At a jib's nose, a 4 mm rope runs over a sheave and must not jump out of its groove when it goes slack. A small keeper is needed above the sheave.

- Sheave: 78 mm over its rims, 16 mm wide, axle horizontal.
- The steel lid above it is flat, and its underside lies 14 mm over the top of the rims. The keeper is welded there, above the axle.
- It must never touch the turning sheave, yet leave the rope no way out.
- The same piece is welded once to the side of each of the jib's two steel tubes, where it only has to stand out as a plain stud.
- Three per jib, 450 a year. Painted with the jib.

The gap over the rims has to be well under the rope's 4 mm, but wide enough for weld distortion and paint. A height of 12 mm leaves 14 − 12 = 2 mm.

The rims curve away from a flat face. At 9 mm from the middle they have dropped by 39 − √(39² − 9²) = 1.05 mm, so the gap there is still only about 3 mm. A diameter of 20 mm therefore closes the way out above the axle, and it also covers the sheave's 16 mm width.

That makes a plain disc of S355, which welds well to tube and lid. It is turned and parted from bar. The parted end goes to the weld, so it needs no second operation. The free end has a 1 mm chamfer, which removes the sharp edge for paint and rope.

This keeper alone doesn't meet the brief. The rope comes in over the top and stays on the sheave for a quarter turn, until it drops to the hook in front. Over that stretch nothing holds it, so a slack rope can bulge over the rims and fall beside the sheave. So the jib needs a second keeper in front, where the rope leaves the sheave, also 20 mm wide and 2 mm off the rims. That one has to be screwed on, because the sheave goes in from there.

The plate that holds the rope's dead end is screwed under the lid just there, once the sheave is in. Its designer is asked to add the second keeper to it: a tongue 20 mm wide and 17 mm long on the plate's rear edge, which lies 58 mm in front of the axle, and under the tongue's end a welded lug, 20 mm wide, 10 mm thick and 18 mm long, which reaches down to the axle's height. The lug then stands 58 − 17 − 39 = 2 mm off the rims, and 4 mm in front of the taut rope.

About 40 mm of rope stays free between the two keepers. To fall beside the sheave, it would have to step 8 + 2 = 10 mm aside and back in that length, in four bends of (10² + 5²) / (2 × 5) = 12.5 mm radius. A slack 4 mm wire rope doesn't bend so sharply by itself. Only with both keepers does the jib meet the brief. The model below is the welded one, which the second leaves as it is.

The model, in FreeCAD:

```python
"""Rope keeper, also used as a plain stud. Its welded end lies on z = 0 and its free end points up; under the lid it hangs the other way up."""

import FreeCAD as App
import Part
from FreeCAD import Vector

BOSS_D = 20
BOSS_L = 12

boss = Part.makeCylinder(BOSS_D / 2, BOSS_L, Vector(0, 0, 0))
top_edges = [e for e in boss.Edges if e.CenterOfMass.z > BOSS_L - 0.01]
boss = boss.makeChamfer(1, top_edges)

result = boss
Part.show(result)
```
